- Ties a front post to a rear post in the welded cabinet frame that carries a press-tending robot. Each side has one rail near the floor and one at the top.
- The posts' facing sides are 620 mm apart and 40 mm wide. The rail lies flush with them inside and out.
- Measured from the front post, two 40 mm wide bearers under the robot meet the top rail at 27.5 and 272.5 mm.
- Worst load: the arm hits its stop, and one bearer presses down with 6 kN while the other pulls up with 6 kN.
- A top plate is welded onto the upper rails, and a thin floor between the lower ones.
- Both ends are welded shut against the posts.
- Indoors, in oil mist. 1,200 a year, all alike.

The rail must fill a 620 mm gap, sit flush with 40 mm posts and carry the bearers. Square tube of 40 x 40 x 3 mm in S235 does this with one saw cut at each end. It welds easily, and one length serves top and bottom.

The bearer at 272.5 mm governs. With ends taken as hinged and no help from the top plate, the pair of 6 kN loads bends the rail with 824 N m. The section's modulus is about 4,900 mm³, so the stress is about 170 MPa, against a yield of 235. The welded ends and the plate lower it.

The posts close both ends, so heated air would blow through the last weld. A 4 mm vent through one wall, 400 mm from one end, lets it out.

The part in CadQuery (millimetres):

```python
"""Side rail. z runs forward from the rear post; the vent's side, -y, faces down, clear of the top plate."""

import cadquery as cq

CABINET_L = 740
POST_L, TUBE, TUBE_WALL, TUBE_R, VENT_D = 60, 40, 3, 4, 4
BAY_L = CABINET_L - 2 * POST_L

VENT_Z = 400
wide = TUBE
long = BAY_L

bore = (
    cq.Workplane("XY")
    .rect(wide - 2 * TUBE_WALL, TUBE - 2 * TUBE_WALL)
    .extrude(long)
    .edges("|Z")
    .fillet(TUBE_R - TUBE_WALL)
)
vent = (
    cq.Workplane("XZ", origin=(0, -TUBE / 2, VENT_Z))
    .circle(VENT_D / 2)
    .extrude(-TUBE_WALL)
)

length = (
    cq.Workplane("XY")
    .rect(wide, TUBE)
    .extrude(long)
    .edges("|Z")
    .fillet(TUBE_R)
    .cut(bore)
    .cut(vent)
)

result = length
```
